This base carries a bench instrument of 11.5 kg. Units on its floor bring their own hole patterns. x counts from the middle, y back from the front panel's face, z up from the underside, in mm.

- Front panel: its back is at y 1.5, its side flanges are 441.5 across and slide between the side walls. They hold M4 nuts for the rack ears' front screws, at y 16, z 12 and 115.5. Two M4 studs point rearward at x -105 and 159, z 37.
- Rear panel: inner face at y 378.8, screwed on.
- Cover: rests at z 130.8.
- Eight cable openings in the panel, 44 apart from x -127 to 181, at z 13: each 14 x 12, with a 12 mm grommet centred 12 to its left.
- A sliding rail's guides, just behind the panel at those eight places, must be stopped at z 48.
- Rack ears: M4 at y 16 and 46, z 12 and 115.5, both sides.
- Cooling air enters through both sides; IP20.
- Width at most 446.
- 3,000 a year.

One folded tray can give floor, side walls and front stop without a welded frame. I use 1.2 mm DC01, turret punched, bent and powder coated. Punching suits it: one 3 x 29 tool makes all 126 vent slots in each side, about 110 cm² a side, and forming tools draw the collars for M3 and M4 threads, which 1.2 mm sheet alone could not hold.

The walls are 442.6 apart inside, which leaves the panel 0.55 a side for paint and bending scatter. Their tops turn in by 12 mm for stiffness and their rear edges by 16 mm to take the rear panel's screws.

The front lip is 48 high, so its edge is the rail's stop. It is 356 long and passes behind all eight channels. Windows of 28 x 15, shifted 6 mm to the left, clear both cable opening and grommet. The panel studs get 6.5 mm holes, so the panel can find its place between the walls before it is tightened.

The part in CadQuery (millimetres):

```python
"""Chassis."""

import math

import cadquery as cq

UP = (0, 0, 1)
FRONT = (0, -1, 0)
REAR = (0, 1, 0)
SIDES = (-1, 1)
SHEET = 1.2  # chassis, cover, rear panel and inner walls
PLATE = 1.5  # front panel and rails
BEND = 1  # inside radius
SHEET_R = SHEET + BEND  # outside radii
FLANGE = 16  # screwed flanges
FLANGE_HOLE = 10  # from the outside of the bend
STIFFENER = 12  # plain flanges
COLLAR_H = {3: 1.1, 4: 1.3}  # drawn and tapped collars, by thread
CLEAR = {3: 3.4, 4: 4.5}
CASE_W = 445
CASE_D = 380
CASE_H = 132
WALL_X = CASE_W / 2 - SHEET  # inside faces
WALL_H = CASE_H - SHEET
REAR_Y = CASE_D - SHEET
CHASSIS_Y = PLATE + SHEET_R  # front edge of floor and sides
VENT_W, VENT_H, VENT_PITCH, VENT_COUNT = 3, 29, 7, 42
VENT_Y = 218
VENT_Z, VENT_ROW_PITCH, VENT_ROWS = 64, 42.5, 3
EAR_Y = (16, 46)  # M4 seats for rack ears
EAR_Z = (12, 115.5)
LIP_H = 48  # the chassis's front lip, the upper rail's lower stop
LIP_L = 356
LIP_WINDOW = (28, 15)  # clears a channel's grommet and plug window
PANEL_STUD_X, PANEL_STUD_Z = (-105, 159), 37
STUD_HOLE = 6.5  # the panel finds its place between the walls before its nuts are tightened
REAR_SCREW_Z = (20, 105)
REAR_FLOOR_SCREW_X = (-120, 174)
FEET = [(side * 180, y) for side in SIDES for y in (48, 350)]
CHANNELS = 8
PITCH = 44
CHANNEL_MID = 27
CHANNEL_X = [CHANNEL_MID + PITCH * (k - (CHANNELS - 1) / 2) for k in range(CHANNELS)]
PLUG_WINDOW_Z = 13
GROMMET_DX = -12
BANK_X = [CHANNEL_MID + side * 2 * PITCH for side in SIDES]
SINK_W = 170
SINK_LEG = 6
SINK_Y = 200  # front end
SINK_SCREWS = [(side * (SINK_W - SINK_LEG) / 2, SINK_Y + y) for side in SIDES for y in (15, 85)]
PILLARS = [(side * PITCH, 78) for side in SIDES]
PARTITION_X = -151  # its face toward the boards
PARTITION_SCREW_Y = (22, 345)
CARRIER_X = PARTITION_X - SHEET  # the partition's other face, against which the supply's carrier stands
CARRIER_SCREW_Y = (55, 225)
CONTROL_POSTS = [(CHANNEL_MID + side * x, y) for side in SIDES for x, y in ((65, 316), (46, 356))]
POST_D = 4.2


def fold(corner, out, way, leg, length):
    """A square bend and its flange. corner: the middle of the outside corner; out: along the sheet toward it; way: along the flange."""
    plane = cq.Plane(corner, out, cq.Vector(out).cross(cq.Vector(way)))
    k = math.sqrt(0.5)
    section = (
        cq.Workplane(plane)
        .moveTo(-SHEET_R, 0)
        .threePointArc((SHEET_R * (k - 1), SHEET_R * (1 - k)), (0, SHEET_R))
    )
    if leg > SHEET_R:
        section = section.lineTo(0, leg).lineTo(-SHEET, leg)
    return (
        section.lineTo(-SHEET, SHEET_R)
        .threePointArc((BEND * k - SHEET_R, SHEET_R - BEND * k), (-SHEET_R, SHEET))
        .close()
        .extrude(length / 2, both=True)
    )


def pierce(body, points, d):
    """Round holes through the floor."""
    return body.cut(cq.Workplane("XY").pushPoints(points).circle(d / 2).extrude(SHEET))


def tapped_collars(body, seats, thread, way=1):
    """Holes drawn through the sheet from seats, points on its other face, and tapped. way: 1 along the seats' normal, -1 against it."""
    length = way * (SHEET + COLLAR_H[thread])
    collars = seats.circle((thread + SHEET) / 2).extrude(length)
    bores = seats.circle(thread / 2).extrude(length)
    return body.union(collars).cut(bores)


def both_banks(points):
    return [(bank + x, y) for bank in BANK_X for x, y in points]


REAR_FLOOR_SCREWS = [(x, CASE_D - FLANGE_HOLE) for x in REAR_FLOOR_SCREW_X]
PARTITION_SCREWS = [(PARTITION_X - FLANGE_HOLE, y) for y in PARTITION_SCREW_Y]
CARRIER_SCREWS = [(CARRIER_X - FLANGE_HOLE, y) for y in CARRIER_SCREW_Y]
FLOOR_SCREWS = both_banks(SINK_SCREWS + PILLARS) + PARTITION_SCREWS + CARRIER_SCREWS + REAR_FLOOR_SCREWS

rear = REAR_Y - SHEET_R
middle = (CHASSIS_Y + rear) / 2
depth = rear - CHASSIS_Y
wall = (
    cq.Workplane("YZ")
    .moveTo(middle, WALL_H / 2)
    .rect(depth, WALL_H - 2 * SHEET_R)
    .center(VENT_Y, VENT_Z)
    .rarray(VENT_PITCH, VENT_ROW_PITCH, VENT_COUNT, VENT_ROWS)
    .rect(VENT_W, VENT_H)
    .center(-VENT_Y, -VENT_Z)
    .pushPoints([(EAR_Y[0], z) for z in EAR_Z])
    .circle(CLEAR[4] / 2)
    .extrude(SHEET)
)

chassis = (
    cq.Workplane("XY")
    .moveTo(0, middle)
    .rect(CASE_W - 2 * SHEET_R, depth)
    .extrude(SHEET)
    .union(fold((CHANNEL_MID, PLATE, 0), FRONT, UP, LIP_H, LIP_L))
)
for side, wall_x in zip(SIDES, (-CASE_W / 2, WALL_X)):
    x, inward = side * CASE_W / 2, (-side, 0, 0)
    chassis = (
        chassis.union(fold((x, middle, 0), (side, 0, 0), UP, SHEET_R, depth))
        .union(wall.translate((wall_x, 0, 0)))
        .union(fold((x, middle, WALL_H), UP, inward, STIFFENER, depth))
        .union(fold((x, REAR_Y, WALL_H / 2), REAR, inward, FLANGE, WALL_H - 4 * SHEET_R))
    )
    ears = cq.Workplane("YZ", origin=(x, 0, 0)).pushPoints([(EAR_Y[1], z) for z in EAR_Z])
    chassis = tapped_collars(chassis, ears, 4, -side)
    rear_screws = cq.Workplane("XZ", origin=(0, REAR_Y, 0)).pushPoints(
        [(x - side * FLANGE_HOLE, z) for z in REAR_SCREW_Z]
    )
    chassis = tapped_collars(chassis, rear_screws, 3)

lip_windows = (
    cq.Workplane("XZ", origin=(0, PLATE, 0))
    .pushPoints([(x + GROMMET_DX / 2, PLUG_WINDOW_Z) for x in CHANNEL_X])
    .rect(*LIP_WINDOW)
    .extrude(-SHEET)
    .edges("|Y")
    .fillet(2)
)
stud_holes = (
    cq.Workplane("XZ", origin=(0, PLATE, 0))
    .pushPoints([(x, PANEL_STUD_Z) for x in PANEL_STUD_X])
    .circle(STUD_HOLE / 2)
    .extrude(-SHEET)
)
chassis = chassis.cut(lip_windows).cut(stud_holes)
chassis = pierce(chassis, FLOOR_SCREWS, CLEAR[3])
chassis = pierce(chassis, CONTROL_POSTS, POST_D)
chassis = tapped_collars(chassis, cq.Workplane("XY").pushPoints(FEET), 3)

result = chassis
```
